- Carries the foot end of a vertical hydraulic leg on an underwater vehicle's frame.
- Datum: the leg's axis.
- Frame: a horizontal aluminium tube, 33.7 mm across, its centre 64 mm outboard. It runs straight past the leg; a corner 32 mm beyond the axis toward the vehicle's end turns it 30° inboard, rounded to a 100 mm centreline radius.
- Leg: a 75 mm square block stands on top, with four M8 threads on a 56.5 mm square. A round nose, 36 mm across and 20 long, points down from it.
- Ballast: a bar hangs below by an M10 bolt, 88 mm inboard, up to 60 N.
- Load: 1000 N along the leg in service, 2.5 kN at the pump's pressure limit, 3.74 kN when the locked leg is pushed in until its 12 bar relief opens (63 mm bore).
- Needed for left and right corners, bow and stern: eight a year.
- Sea water.

At 3.74 kN, the most that the locked leg passes on, it tries to fold this piece about its weld, 47 mm away. I use 9.53 mm 6061-T6 plate with a seam of about 115 mm: 3741 × 47 / 1740 = 101 MPa, below the 110 or so that welded 6061 holds, but with little to spare. In 6.35 mm plate it would be about 230.

To get that seam length, the outer edge follows the inside of the tube round its bend, with a radius of 83 mm. The plate meets the tube at mid-height, so it can be welded above and below.

A narrower tongue runs inboard to the ballast bolt. The laser cuts the outline and a 36.4 mm hole for the leg's nose. The four 9 mm screw holes and the 11 mm ballast hole wait until after welding and are drilled from a jig centred in the large hole, so the leg stands where it should. No hole has a countersink, so one flat part, turned over, serves all four corners.

CAD program (build123d, mm):

```python
"""Leg deck. Its screw holes are drilled after welding, from a jig that is piloted in the guide bush's hole."""

import math
from build123d import *

Z = Vector(0, 0, 1)
UP = (Align.CENTER, Align.CENTER, Align.MIN)
SIDES = (1, -1)


def sin(a):
    return math.sin(math.radians(a))


def cos(a):
    return math.cos(math.radians(a))


def tan(a):
    return math.tan(math.radians(a))


CLEAR = {3: 3.4, 4: 4.5, 5: 5.5, 6: 6.6, 8: 9, 10: 11}
POINT = 140  # carbide drills


def plain(at, along, d, depth, **more):
    return dict(at=Vector(at), along=along, d=d, depth=depth, **more)


PLATE = 9.53
TUBE = 33.7
SIDE, SHOULDER, CORNER_ANGLE, RING_BEND = 512, 300, 30, 100
TRIM_X = 360
LEG_X = 448
LEG_Y = 268
TIE_PITCH = 56.5
TIES = [(a * TIE_PITCH / 2, b * TIE_PITCH / 2) for a in SIDES for b in SIDES]
BUSH_NOSE = (36, 20)
DECK_HOLES = [*(plain((x, y, PLATE / 2), -Z, CLEAR[8], PLATE) for x, y in TIES), plain((TRIM_X - LEG_X, 0, PLATE / 2), -Z, CLEAR[10], PLATE)]
LEG_EDGE = SIDE - TUBE / 2 - LEG_X
LEG_KNEE = LEG_Y - SHOULDER + TUBE / 2 * tan(CORNER_ANGLE / 2)
LEG_SEAM = [(LEG_EDGE, 34), (LEG_EDGE, LEG_KNEE, RING_BEND - TUBE / 2), (LEG_EDGE - 56 * sin(CORNER_ANGLE), LEG_KNEE - 56 * cos(CORNER_ANGLE))]


def outline(points, plane=Plane.XY):
    """A polygon; a third number rounds its corner."""
    with BuildSketch(plane) as sketch:
        with BuildLine():
            Polyline(*[p[:2] for p in points], close=True)
        make_face()
        for x, y, r in (p for p in points if len(p) > 2):
            fillet(sketch.vertices().sort_by_distance((x, y, 0))[0], r)
    return sketch.sketch


def drill(holes):
    """Cuts a table of holes into the piece being built; threads stand at their major diameter."""
    for hole in holes:
        r = hole.get("ream", hole["d"]) / 2
        with Locations(Plane(hole["at"], z_dir=hole["along"])):
            Cylinder(r, hole["depth"], align=UP, mode=Mode.SUBTRACT)
            if "tap" in hole:
                Cylinder(hole["tap"] / 2, hole["tap_depth"], align=UP, mode=Mode.SUBTRACT)
            if "pointed" in hole:
                with Locations((0, 0, hole["depth"])):
                    Cone(r, 0, r / tan(POINT / 2), align=UP, mode=Mode.SUBTRACT)
            if "countersink" in hole:
                Cone(hole["countersink"] / 2, r, hole["countersink"] / 2 - r, align=UP, mode=Mode.SUBTRACT)


def pierce(d, places):
    """Round holes in the sketch being drawn."""
    with Locations(*places):
        Circle(d / 2, mode=Mode.SUBTRACT)


inner = TRIM_X - LEG_X
with BuildPart() as deck:
    with BuildSketch():
        add(outline([*LEG_SEAM, (-20, LEG_SEAM[2][1], 15), (inner - 22, -22, 10), (inner - 22, 22, 10), (-45, 42, 15), (30, 42, 10)]))
        pierce(BUSH_NOSE[0] + 0.4, [(0, 0)])
    extrude(amount=PLATE / 2, both=True)
    drill(DECK_HOLES)

result = deck.part
```
